- Purpose: gives a cable gland a flat, threaded, watertight seat on a round aluminium housing.
- Housings: two 6061 tubes of 120 mm outside diameter and one of 60 mm, all with 3 mm walls and a 16 mm radial hole. One part must suit all three.
- Gland: M10 × 1, thread 8 mm long, sealed by a bonded ring 16 mm across and 1.5 mm thick, of stainless steel 316 with a nitrile lip.
- Cable: 5 mm, or its loose cores, passing on into the housing and turning off sideways.
- Pressure: 0.8 MPa outside, dry inside.
- Water: fresh and salt. The part stays on for the vehicle's life. One zinc anode sits on the frame that joins the large tubes, another on the small tube.
- Room: up to 20 mm above the skin.
- Yearly need: 360.

Sealing ring and housing set most of this part. The ring is 16 mm across, so the boss is 18, which leaves a 1 mm margin round its flat face. It stands 12 mm high: the M10 × 1 thread is 9 mm deep and ends above the housing's skin, while the gland reaches only 6.5 mm in through its ring.

A pilot of 15.9 mm, 3 mm long, drops into the 16 mm hole and centres the boss for welding, on the large tubes as on the small one. It is turned from 6061-T6 bar, the housings' own alloy, so boss and housing make no galvanic pair. The sealing ring does make one: its stainless steel lies wet on the boss, and in salt water the aluminium under the seal would corrode. The zinc anodes prevent that only while they last, so they must be renewed before they are used up.

Welding would pull a finished thread out of shape, so the thread is cut afterwards. The inner end of the 9 mm bore opens to 13 mm with a 2 mm bevel. The cable turns off there, and a sharp edge would cut into it.

CAD program (CadQuery, mm):

```python
"""Penetrator boss."""

import cadquery as cq

PORT = 10
PORT_DEEP = 9
BOSS_D, BOSS_HIGH, BOSS_PILOT_D, BOSS_PILOT, BOSS_BELL = 18, 12, 16, 3, 2
FINE = 1
SLIP = 0.05
EDGE = 0.5

boss = (
    cq.Workplane("XY")
    .circle(BOSS_D / 2)
    .extrude(BOSS_HIGH)
    .faces("<Z")
    .workplane()
    .circle(BOSS_PILOT_D / 2 - SLIP)
    .extrude(BOSS_PILOT)
    .faces("<Z")
    .edges()
    .chamfer(EDGE)
    .faces(">Z")
    .workplane()
    .cboreHole(PORT - FINE, PORT, PORT_DEEP)
    .faces("<Z")
    .edges(cq.selectors.RadiusNthSelector(0))
    .chamfer(BOSS_BELL)
)

result = boss
```
